This gear sits on a servo motor and drives the last axis of a robot's wrist. Distances run from the motor's mounting face.

- Motor shaft: 35 mm, ending at 70 mm, with a 10 mm key from 16 to 60 mm and an M12 thread in its end.
- The motor's centring rim closes round the shaft up to 8 mm; the gear turns and must start beyond it.
- Mating wheel: 84 teeth, module 2.5, from 36 to 61 mm, its axis 140 mm away. The ratio is 3.
- From 68 mm on, another wheel turns within 32.5 mm of the motor's axis.
- Torque 15 Nm steady, 37 Nm peak, both ways, at up to 4,000 rpm, in grease.
- No hammer or press force may reach the motor's bearings and encoder.
- 400 a year.

Ratio and centre distance settle the teeth: 84 / 3 = 28, at module 2.5. They run from 35 to 62 mm, 1 mm past the wheel on either side. At 37 Nm the tooth force is 37 / 0.035 = 1,060 N, which is light; hardening is there for wear at 4,000 rpm. So 42CrMo4 is turned, hobbed and induction-hardened.

Fitting decides the rest. The bore is 0.03 mm over the shaft, so the pinion slides on by hand. A 24 mm web closes the bore at the shaft's end, and an M12 screw through it draws the pinion tight. The pull stays between screw and shaft.

The web makes the keyway blind, so a 43 mm relief, 8 mm long, gives the keyseating tool its run-out. It lies just beyond the teeth and doesn't weaken them. The hub is 54 mm across, which clears the neighbouring wheel by 5.5 mm.

CAD program (build123d, mm):

```python
"""Twist pinion."""

import math
from collections import namedtuple
from build123d import *

FOREARM = 1285
LEAD_IN = 0.8
PLAY = 0.06
PITCH = {4: 0.7, 6: 1, 8: 1.25, 10: 1.5, 12: 1.75, 16: 2, 20: 2.5}
CLEAR = {4: 4.5, 6: 6.6, 8: 9, 10: 11, 12: 13.5, 16: 17.5, 20: 22}
MODULE, BACKLASH = 2.5, 0.15
MOTOR_SHAFT = 35
MOTOR_SHAFT_L = 70
PINION_WEB = 24
PINION_SINK = 32
PINION_RELIEF = (43, 8)
TAIL = 295
PLATE_T = 25
PINION_TEETH = 28
WHEEL_W = 25
DriveLine = namedtuple("DriveLine", "motor_at wheel_x d bore front end journals keys")  # a drive line through the forearm; journals and keys: their lengths, front and rear
KEY_L, HUB_KEY_L, SLIDING_KEY_L = 22, 36, 56
ROLL = DriveLine(196, 195, 75, 58, 396 - FOREARM, 194, (68, 76), (SLIDING_KEY_L, HUB_KEY_L))
PITCHING = DriveLine(-16, 227, 50, 36, 360 - FOREARM, 242, (34, 50), (KEY_L, KEY_L))
TWIST = DriveLine(90, 259, 25, 0, 326 - FOREARM, 283, (32, 54), (KEY_L, KEY_L))  # it runs to 1333 rpm, and would whirl above 1900
KEY = {75: (20, 8, 5), 50: (14, 6, 3.5), 35: (10, 8, 5), 25: (8, 7, 4), 20: (6, 6, 3.5)}  # DIN 6885 by shaft, low form on the two tubes: width, height, depth in the shaft


def polar(r, angle, centre=(0, 0)):
    return centre[0] + r * math.cos(math.radians(angle)), centre[1] + r * math.sin(math.radians(angle))


def facing(way, x=0, y=0, z=0):
    """The plane through a point that looks along an axis."""
    normal = [(way[1] == axis) * int(way[0] + "1") for axis in "XYZ"]
    return Plane((x, y, z), x_dir=(0, 1, 0) if way[1] == "X" else (1, 0, 0), z_dir=normal)


def polygon(points, plane=Plane.XY, radius=0):
    with BuildSketch(plane) as sketch:
        with BuildLine():
            FilletPolyline(*points, radius=radius, close=True) if radius else Polyline(*points, close=True)
        make_face()
    return sketch.sketch


def pad(w, h, r, plane, spots=((0, 0),), turn=0):
    with BuildSketch(plane) as sketch:
        with Locations(*spots):
            RectangleRounded(w, h, r, rotation=turn) if r else Rectangle(w, h, rotation=turn)
    return sketch.sketch


Z = Vector(0, 0, 1)
Steps = namedtuple("Steps", "start outside inside", defaults=[()])


def stepped(start, outside, inside=(), lead=LEAD_IN):
    """Half section (r, z) of a turned piece from steps (diameter, up to z), with a lead-in on every outer corner."""
    def run(steps):
        return [(d / 2, z) for (d, to), since in zip(steps, [start, *(s[1] for s in steps)]) for z in (since, to)]
    corners, points = run(outside) + run(inside or [(0, outside[-1][1])])[::-1], []
    for before, corner, after in zip(corners[-1:] + corners, corners, corners[1:] + corners[:1]):
        come, go = Vector(corner) - Vector(before), Vector(after) - Vector(corner)
        size = min(lead, come.length / 3, go.length / 3)
        cut = [Vector(corner) - come.normalized() * size, Vector(corner) + go.normalized() * size]
        points += [(p.X, p.Y) for p in cut] if corner[0] and size and come.cross(go).Z > 0 else [corner]
    return points


def spin(half_section, plane=Plane.XY, mode=Mode.ADD):
    """Revolves a half section (r, z) about a plane's normal."""
    revolve(polygon(half_section, Plane(plane.origin, plane.x_dir, -plane.y_dir)), Axis(plane.origin, plane.z_dir), mode=mode)


Bore = namedtuple("Bore", "name face d high cored spigot lead", defaults=(0, 0, 0))  # round cut on its floor; lead: height of the lead-in
Flat = namedtuple("Flat", "name face w h high corner", defaults=(11,))  # oblong cut on its floor


def drilled(holes):
    """The drill's diameter, and how deep it goes at full diameter."""
    if "tap" in holes.how:
        return round(holes.d - PITCH[holes.d] + 0.001, 1), holes.depth + 3 * PITCH[holes.d]
    return {"through": (holes.d, holes.depth + 1), "ream": (holes.d - 0.25, holes.depth + 1), "hand ream": (holes.d - 0.25, holes.depth),
            "blind": (holes.d, holes.depth), "sink": (holes.d, holes.depth)}[holes.how]


def machine(*features):
    """Cuts bores, flats and holes into the piece that is being built."""
    for cut in features:
        if isinstance(cut, Flat):
            extrude(pad(cut.w, cut.h, cut.corner, cut.face), cut.high, mode=Mode.SUBTRACT)
        elif isinstance(cut, Bore):
            r, boss, mouth = cut.d / 2, cut.spigot / 2, cut.lead - LEAD_IN
            outer = [(r, mouth), (r + LEAD_IN, cut.high)] if cut.lead and not boss else [(r, cut.high)]
            inner = [(boss - LEAD_IN, cut.high), (boss, mouth)] if cut.lead and boss else [(boss, cut.high)]
            spin([(boss, 0), (r, 0), *outer, *inner], cut.face, Mode.SUBTRACT)
        else:
            (d, deep), r = drilled(cut), cut.d / 2
            point = d / 2 * math.tan(math.radians({"sink": 0, "blind": 31, "hand ream": 31}.get(cut.how, 20)))
            step = [(d / 2, -cut.depth), (r, -cut.depth)] if d < cut.d else []
            with BuildPart(mode=Mode.PRIVATE) as tool:
                spin(list(dict.fromkeys([(0, -deep - point), (d / 2, -deep), *step, (r, 0), (0, 0)])))
            with Locations(*seats(cut)):
                add(tool.part, mode=Mode.SUBTRACT)


def seats(holes, lift=0):
    """Where each hole's mouth lies."""
    return [holes.face.location * Pos(x, y, lift) for x, y in holes.spots]


def keyway(shaft):
    """Width of a hub's keyway, and how far it reaches from the axis."""
    width, height, sunk = KEY[shaft]
    return width, shaft / 2 + height - sunk + 0.3


def cut_keyway(shaft, start, end):
    width, reach = keyway(shaft)
    extrude(pad(reach, width, 0, Plane.XY.offset(start), [(reach / 2, 0)]), end - start, mode=Mode.SUBTRACT)


def half_tooth(module, teeth, r, backlash=BACKLASH):
    """Half the angle that an involute tooth takes at radius r."""
    pitch_r, pressure = module * teeth / 2, math.radians(20)
    roll = math.acos(min(pitch_r * math.cos(pressure) / r, 1))
    return math.degrees((math.pi * module / 2 - backlash) / (2 * pitch_r) + math.tan(pressure) - pressure - math.tan(roll) + roll)


def tip_d(teeth):
    return MODULE * (teeth + 2)


def cut_teeth(teeth, start, end):
    radii = [MODULE * (teeth / 2 + k) for k in (-1.25, -0.2, 1.1)]
    left, right = ([polar(r, way * (180 / teeth - half_tooth(MODULE, teeth, r))) for r in radii] for way in (1, -1))
    with BuildSketch(mode=Mode.PRIVATE) as gap:
        with BuildLine():
            ThreePointArc(*right)
            Line(right[2], left[2])
            ThreePointArc(*left[::-1])
            Line(left[0], right[0])
        make_face()
    with BuildSketch(Plane.XY.offset(start)) as gaps:
        with PolarLocations(0, teeth, 180 / teeth):
            add(gap.sketch)
    extrude(gaps.sketch, end - start, dir=Z, mode=Mode.SUBTRACT)


Spur = namedtuple("Spur", "teeth shaft hub start face end outside inside", defaults=[(), ()])  # keyed: hub from start to face, teeth from face to end
MOTOR_SEAT = TAIL + PLATE_T
DRAW_SEAT = MOTOR_SHAFT_L + PINION_WEB
PINION_SOCKET = [(MOTOR_SHAFT + PLAY / 2, MOTOR_SHAFT_L), (CLEAR[12], DRAW_SEAT)]
KEYWAY_RELIEF = Bore("keyway's run-out", facing("+Z", z=MOTOR_SHAFT_L - PINION_RELIEF[1]), *PINION_RELIEF)
ROLL_PINION, BEND_PINION, TWIST_PINION = (Spur(PINION_TEETH, MOTOR_SHAFT, 54, 10, MOTOR_SEAT - line.wheel_x - WHEEL_W - 1, MOTOR_SEAT - line.wheel_x + 1) for line in (ROLL, PITCHING, TWIST))
TWIST_PINION = TWIST_PINION._replace(outside=[(TWIST_PINION.hub, TWIST_PINION.face), (tip_d(PINION_TEETH), TWIST_PINION.end), (TWIST_PINION.hub, DRAW_SEAT)])


def pinion_steps(spur):
    outside = spur.outside or [(spur.hub, spur.face), (tip_d(spur.teeth), spur.end)]
    return Steps(spur.start, outside, PINION_SOCKET + [(PINION_SINK, outside[-1][1])] * (outside[-1][1] > DRAW_SEAT))


spur = TWIST_PINION

with BuildPart() as pinion:
    spin(stepped(*pinion_steps(spur)))
    machine(KEYWAY_RELIEF)
    cut_keyway(MOTOR_SHAFT, spur.start, KEYWAY_RELIEF.face.origin.Z)
    cut_teeth(spur.teeth, spur.face, spur.end)

result = pinion.part
```
